Behind the brush roller of a floor robot, a flexible wiper must stop dirt from escaping to the rear and turn it up toward the roller. The robot drives toward -x. In mm, with z from the floor:

The mouth it closes is 148 long. At its rear edge, x = 57.3, there is a flat seat at z = 12, and below the seat the edge is cut back at 20°, foot forward, down to its underside at z = 9.8. A screwed clamp presses on the strip from above between x = 56.6 and x = 58.1, leaving 0.85 over the seat. Behind the clamp's toe is a rebate, open to the rear, that reaches to z = 13.8; bosses at the clamp's four screws narrow it to 0.9.

The wiper drags on hard floors and carpet for two hours at a time. Caught on a threshold, it can take the robot's whole push of 24 N. It should be replaceable. 100,000 pieces a year.

The section is the same from end to end, so it is extruded in natural rubber and cut to 147 mm, half a millimetre short of the mouth at each end. Natural rubber resists wear and tearing.

The blade is 1 mm thick and reaches the floor. It leans 20° with its foot forward, so its front face is a ramp that lifts dirt toward the roller. Driving forward tends to stand it up: the mouth's edge backs it down to z = 9.8, but below that it is 10.4 mm long in a height of 9.8 mm, and the thin rubber has to bend to make up the 0.6 mm. That is the price of the ramp.

At the top it turns into a flat flange, also 1 mm thick, which the clamp squeezes by 15 %. Friction alone might let it creep out under 24 N, so a bead at the rear edge rises 0.7 mm above the flange and hooks behind the clamp's toe. Undoing the clamp frees the strip, with no glue to scrape off.

CAD program (build123d, mm):

```python
"""Scraper. Here x is as in the brief, y is the height over the floor, and z runs along the mouth from its middle."""

import math
from build123d import *

FINE = 0.5
UNDER_Z = 12
MOUTH_X1 = 57.3
MOUTH_L = 148
SCRAPER_LEAN = 20


def plan(points, r=0):
    """A closed outline; a point marked "arc" is the middle of an arc between its neighbours."""
    edges = []
    for k, point in enumerate(points):
        ahead = points[(k + 1) % len(points)]
        if len(ahead) == 3:
            edges.append(Edge.make_three_point_arc(point, ahead[:2], points[(k + 2) % len(points)]))
        elif len(point) == 2:
            edges.append(Edge.make_line(point, ahead))
    face = Face(Wire(edges))
    face = face if face.normal_at().Z > 0 else -face
    return face.fillet_2d(r, face.vertices()) if r else face


def prism(outline, z0, z1, lean=FINE):
    """An outline, true at z0 and extruded to z1; its sides lean in by the draft on the way."""
    way = Vector(0, 0, z1 - z0)
    solid = Solid.extrude(outline.moved(Pos(0, 0, z0)), way)
    if not lean:
        return solid
    sides = [face for face in solid.faces() if abs(face.normal_at().Z) < 0.5]
    return solid.draft(sides, Plane(origin=(0, 0, z0), z_dir=way), lean)


SCRAPER_T, SCRAPER_L, BEAD_X0, BEAD_X1, BEAD_Z = 1, MOUTH_L - 1, 58.2, 58.9, 13.7
SCRAPER_FOOT = MOUTH_X1 - UNDER_Z * math.tan(math.radians(SCRAPER_LEAN))
SCRAPER_WIDE = SCRAPER_T / math.cos(math.radians(SCRAPER_LEAN))
SCRAPER_KNEE = MOUTH_X1 + SCRAPER_T * math.tan(math.radians(SCRAPER_LEAN)) - SCRAPER_WIDE
SCRAPER_SECTION = [(SCRAPER_FOOT - SCRAPER_WIDE, 0), (SCRAPER_FOOT, 0), (MOUTH_X1, UNDER_Z), (BEAD_X1, UNDER_Z), (BEAD_X1, BEAD_Z), (BEAD_X0, BEAD_Z),
                   (BEAD_X0, UNDER_Z + SCRAPER_T), (SCRAPER_KNEE, UNDER_Z + SCRAPER_T)]

with BuildPart() as part:
    add(prism(plan(SCRAPER_SECTION), -SCRAPER_L / 2, SCRAPER_L / 2, 0))

result = part.part
```
